- Clamps a robot's wrist reducer to the wrist barrel and shields the gap up to the turning tool flange.
- Datum: the front face of the reducer's flange, on the joint axis.
- Reducer: flange 79 mm across and 8 mm thick; in front of it a 63 mm pilot, 13 mm long, then a 62 mm bearing ring up to 27 mm.
- Barrel: 90 mm across, its end at −8 mm.
- Six M4 screws on a 71 mm circle, from 30°, come from behind and stand 8 mm proud of the datum.
- Tool flange: 83 mm disc with its back at 37 mm, and a 48 mm hub.
- At the zero position a 4 mm setting pin, at 0° on a 70 mm circle, comes through the tool flange and needs a hole to enter.
- Torque: 54 N m peak.
- Indoors, drips. 300 a year.

With screws from behind, the collar becomes the nut of the joint: a turned ring of 6061-T6 with six M4 threads, 9.5 mm deep, in its rear face. No screw head shows at the front. At about 4.1 kN each they hold 6 × 4.1 × 0.15 × 35.5 = 131 N m by friction, against 54.

The 63 mm bore centres on the reducer's pilot. It clears the bearing ring by 0.5 mm and the turning hub by 7.5 mm.

The outside continues the barrel's 90 mm. A skirt reaches back over the reducer's flange and stops 0.2 mm short of the barrel, so the clamping force goes through the flange and never through the skirt.

At the front the collar ends at 34 mm, 3 mm behind the tool flange, with a 3 mm chamfer. The setting pin's hole is 6 mm deep and lies between two screws.

The model, in CadQuery:

```python
"""Wrist collar."""

import cadquery as cq

PITCH = {2: 0.4, 3: 0.5, 4: 0.7, 5: 0.8, 6: 1, 8: 1.25}  # ISO coarse threads
SLIP = 0.02
LEAD = 0.5  # lead-in chamfer
SEAM = 0.2  # between pieces that must not bear on each other
SIZE_17_OD, SIZE_17_FLANGE, SIZE_17_PILOT = 79, 8, 63
SCREW_SIZE, SCREW_PCD, SCREW_COUNT, SCREW_START, SCREW_DEPTH = 4, 71, 6, 30, 9.5
WRIST_D = 90
WRIST_GAUGE_SIZE, WRIST_GAUGE_PCD, WRIST_GAUGE_DEPTH = 4, 70, 6  # J4: a stepped pin through a dowel hole of the tool flange into the collar
WRIST_COLLAR_H, WRIST_COLLAR_CHAMFER = 34, 3

outer = WRIST_D / 2
bore = SIZE_17_PILOT / 2
recess = SIZE_17_OD / 2 + LEAD
bottom = SEAM - SIZE_17_FLANGE

# half section (r, z), with its chamfers
WRIST_COLLAR_SECTION = [
    (recess, bottom + LEAD),
    (recess + LEAD, bottom),
    (outer - 0.3, bottom),
    (outer, bottom + 0.3),
    (outer, WRIST_COLLAR_H - WRIST_COLLAR_CHAMFER),
    (outer - WRIST_COLLAR_CHAMFER, WRIST_COLLAR_H),
    (bore + LEAD, WRIST_COLLAR_H),
    (bore, WRIST_COLLAR_H - LEAD),
    (bore, LEAD),
    (bore + LEAD, 0),
    (recess, 0),
]

collar = (
    cq.Workplane("XZ")
    .polyline(WRIST_COLLAR_SECTION)
    .close()
    .revolve(360, (0, 0, 0), (0, 1, 0))
)

# blind threads, with their core holes two pitches deeper
screws = cq.Workplane("XY").polarArray(SCREW_PCD / 2, SCREW_START, 360, SCREW_COUNT)
threads = screws.circle(SCREW_SIZE / 2).extrude(SCREW_DEPTH)
cores = screws.circle((SCREW_SIZE - PITCH[SCREW_SIZE]) / 2).extrude(SCREW_DEPTH + 2 * PITCH[SCREW_SIZE])

gauge = (
    cq.Workplane("XY", origin=(0, 0, WRIST_COLLAR_H))
    .center(WRIST_GAUGE_PCD / 2, 0)
    .circle((WRIST_GAUGE_SIZE + SLIP) / 2)
    .extrude(-WRIST_GAUGE_DEPTH)
)

result = collar.cut(threads).cut(cores).cut(gauge)
```
